A carriage tows plastic dollies by a hook that snaps up behind their rim. x runs rearward from the carriage's upright pin, z up from the floor; mm.

- Pivot: cross pin of 10 at (120, 116), between spacers 44.5 apart.
- Rim: x 209 to 215, lower edge z 100. Parts may shift it by 1.8.
- The rim must push the hook down as the dolly arrives; pull must never open it.
- A bracket's floor, top z 63, from x 92 to 186, is there to stop it both ways. It opens 12 degrees.
- A 16 mm spring pushes up at (150, 100).
- A 1.6 mm wire pulls forward at z 74 in the middle; its barrel nipple is 8 x 14, with the wire 6 from one end. A key tightens it at the other end, from the left.
- Behind x 204 it moves in a slot 50 wide that ends at x 260.
- The dolly's seat, a bar across the carriage, stands over it at x 193 to 201, from z 104 up.
- 500 N proof pull, 700 N if a dolly snags.

40 a year.

Pull must hold the hook shut, so its catching face tops out at z 115, below the pivot at 116. The face stands at x 219, 4 behind the rim. The tip takes 1.2 of that as it swings up, which leaves 2.8 for a shift of 1.8. A ramp behind the tip lets the rim ride it down. Opened 12 degrees, the tip lies almost 6 mm below the rim.

The toe rests on the bracket's floor when shut, and the belly meets that floor's rear edge when open.

The thinnest section, under the throat, is 44 x 12. At 700 N, caught at the very top, it sees 700 x 31 / 1,056 = 21 MPa in bending. Milled 6061-T6 is ample, and the rim that rubs along it is plastic.

The nipple lies in an 8.5 mm cross bore under the pivot, where it can roll. A 3 mm slit keeps the wire off the metal. A tapped hole takes the screw whose head centres the spring.

CAD program (OpenSCAD, mm):

```openscad
/* Hook. y is the height above the floor, and z runs across. The pivot lies above the catching face, so that the pull holds the hook shut. The dolly's rim rides up its ramp. */

$fn = 96;
eps = 0.01;

SIDES = [-1, 1];  // right, left
THIN_T = 3;
BASE_Z = 60;
CABLE_Z = 74;
DOLLY_FACE = 209;
HOOK_PIVOT = [120, 116];
HOOK_W = 44;
HOOK_SWING = 12;
HOOK_PIN_D = 10;
HOOK_BORE = HOOK_PIN_D + 0.1;  // reamed, for a pin of plated bright bar
HOOK_GAP = 4;  // behind the rim; the hook's tip takes 1.2 of it on its way up, and pads, seat, bracket and rim may take 1.8
HOOK_TOP = 115;
HOOK_THROAT = 90;
HOOK_BELLY = 78;
TOE_X = [92, 108];
TOE_TOP = 84;
HEEL_X = 133;
WIRE_SLOT = [3, CABLE_Z + 2.5];
NIPPLE_BORE = 8.5;
NIPPLE_FLOOR = -6.5;
NIPPLE_AT = [round(10 * (HOOK_PIVOT.x + (HOOK_PIVOT.y - CABLE_Z) * tan(HOOK_SWING / 2))) / 10, CABLE_Z];  // under the pivot at half stroke, so that the wire stays straight
BRACKET_FLOOR = BASE_Z + THIN_T;
HOOK_SPRING_X = 150;
HOOK_SPRING_Z = 100;
HOOK_TAP_DEPTH = 12;
DOLLY_RIM = 6;
HOOK_FACE = DOLLY_FACE + DOLLY_RIM + HOOK_GAP;

function unit(v) = v / norm(v);
function xy(p) = [p.x, p.y];

// The arc that rounds the corner at p, on the way from a to b.
function corner(a, p, b, r) =
    let (
        back = unit(a - p),
        on = unit(b - p),
        half = acos(back * on) / 2,
        inward = unit(back + on),
        centre = p + inward * r / sin(half),
        middle = atan2(-inward.y, -inward.x),
        reach = (90 - half) * (cross(back, on) < 0 ? 1 : -1),
        steps = max(2, ceil($fn * abs(reach) / 180))
    )
    [for (i = [0 : steps])
        let (angle = middle + reach * (2 * i / steps - 1))
        centre + r * [cos(angle), sin(angle)]];

// A polygon through the corners [u, v, radius].
module outline(points) {
    n = len(points);
    polygon([for (k = [0 : n - 1])
        each corner(xy(points[(k + n - 1) % n]), xy(points[k]), xy(points[(k + 1) % n]), points[k][2])]);
}

module hole(start, end, d, at) {
    translate([at.x, at.y, start])
        cylinder(h = end - start, d = d);
}

// A right-angled cone, sunk in a face that looks along z (1) or against it (-1).
module lead_in(d, level, facing = 1, at = [0, 0]) {
    r = (d + 1) / 2;
    translate([at.x, at.y, level])
        rotate([facing > 0 ? 0 : 180, 0, 0])
            translate([0, 0, -r])
                cylinder(h = r + eps, r1 = 0, r2 = r + eps);
}

HOOK_OUTLINE = [
    [TOE_X[0], BRACKET_FLOOR, 2],
    [TOE_X[1], BRACKET_FLOOR, 2],
    [HEEL_X, BRACKET_FLOOR + 3, 7],
    [HEEL_X, HOOK_SPRING_Z, 6.5],
    [HOOK_SPRING_X + 16, HOOK_SPRING_Z, 8],
    [HOOK_SPRING_X + 32, HOOK_BELLY, 6],
    [HOOK_FACE + 9, HOOK_BELLY, 10],
    [HOOK_FACE + 39, HOOK_THROAT + 2, 2],
    [HOOK_FACE + 4, HOOK_TOP, 2],
    [HOOK_FACE, HOOK_TOP, 1],
    [HOOK_FACE + 2, HOOK_THROAT, 6.5],
    [HOOK_SPRING_X + 38, HOOK_THROAT, 8],
    [HOOK_SPRING_X + 22, HOOK_SPRING_Z + 14, 12],
    [HOOK_PIVOT.x + 8, HOOK_PIVOT.y + 12, 20],
    [TOE_X[1], HOOK_PIVOT.y + 12, 11],
    [TOE_X[1], TOE_TOP, 6.5],
    [TOE_X[0], TOE_TOP, 2]
];

module hook() {
    difference() {
        translate([0, 0, -HOOK_W / 2])
            linear_extrude(height = HOOK_W)
                outline(HOOK_OUTLINE);

        hole(-HOOK_W, HOOK_W, HOOK_BORE, HOOK_PIVOT);
        for (s = SIDES)
            lead_in(HOOK_BORE, s * HOOK_W / 2, s, HOOK_PIVOT);

        hole(NIPPLE_FLOOR, HOOK_W, NIPPLE_BORE, NIPPLE_AT);
        lead_in(NIPPLE_BORE, HOOK_W / 2, at = NIPPLE_AT);

        // the wire touches nothing but its nipple
        translate([TOE_X[0] - eps, BRACKET_FLOOR - eps, -WIRE_SLOT[0] / 2])
            cube([HEEL_X - TOE_X[0] + 2 * eps, WIRE_SLOT[1] - BRACKET_FLOOR + eps, WIRE_SLOT[0]]);

        translate([HOOK_SPRING_X, HOOK_SPRING_Z - eps, 0])
            rotate([-90, 0, 0])
                cylinder(h = HOOK_TAP_DEPTH + eps, d = 6);
    }
}

hook();
```
